A two-stroke engine drives a wooden propeller directly, and a nut on the crankshaft clamps it. This part goes between nut and propeller.

- Propeller hub: beech, 36 mm across, 18 mm thick, bore 10 mm. The clamping force acts across the grain, where beech crushes at about 10 MPa.
- Shaft: M8 thread, starting 2 mm inside the hub's outer face.
- Nut: flat base 28 mm across, tightened to about 5 kN.
- Engine torque 2.1 N m on average, with strong pulses; speed 8,500 rpm.
- Rain and exhaust oil reach it.
- Quantity: 60 a year.

The wood sets the size. Under the bare nut, 5 kN would press on a ring from 10 to 28 mm, 537 mm², at 9.3 MPa. That is almost the crushing limit, and the hub would settle and lose its clamp. A washer 34 mm across presses on 829 mm², so the pressure drops to 6 MPa. It still lies inside the 36 mm hub.

It is 3 mm thick, as much as it reaches out beyond the nut, so its rim stays stiff enough to press. The 8.2 mm bore slips over the M8 thread and centres the washer closely, which matters at 8,500 rpm.

A plain ring is quickest to turn from 6061 bar, which gives a flat face square to the bore. Tumbling takes off the sharp edges that would cut the wood, and bare 6061 stands up to the rain.

The model, in FreeCAD:

```python
"""Propeller washer."""

import FreeCAD as App
import Part
from FreeCAD import Vector

PROP_WASHER = (34, 3)


def disc(d, z0, z1, at=(0, 0)):
    return Part.makeCylinder(d / 2, z1 - z0, Vector(*at, z0))


def bush(d, bore, length):
    return disc(d, 0, length).cut(disc(bore, 0, length))


SPACER_BORE = 8.2


def make_propeller_washer():
    return bush(PROP_WASHER[0], SPACER_BORE, PROP_WASHER[1])


result = make_propeller_washer()
Part.show(result)
```
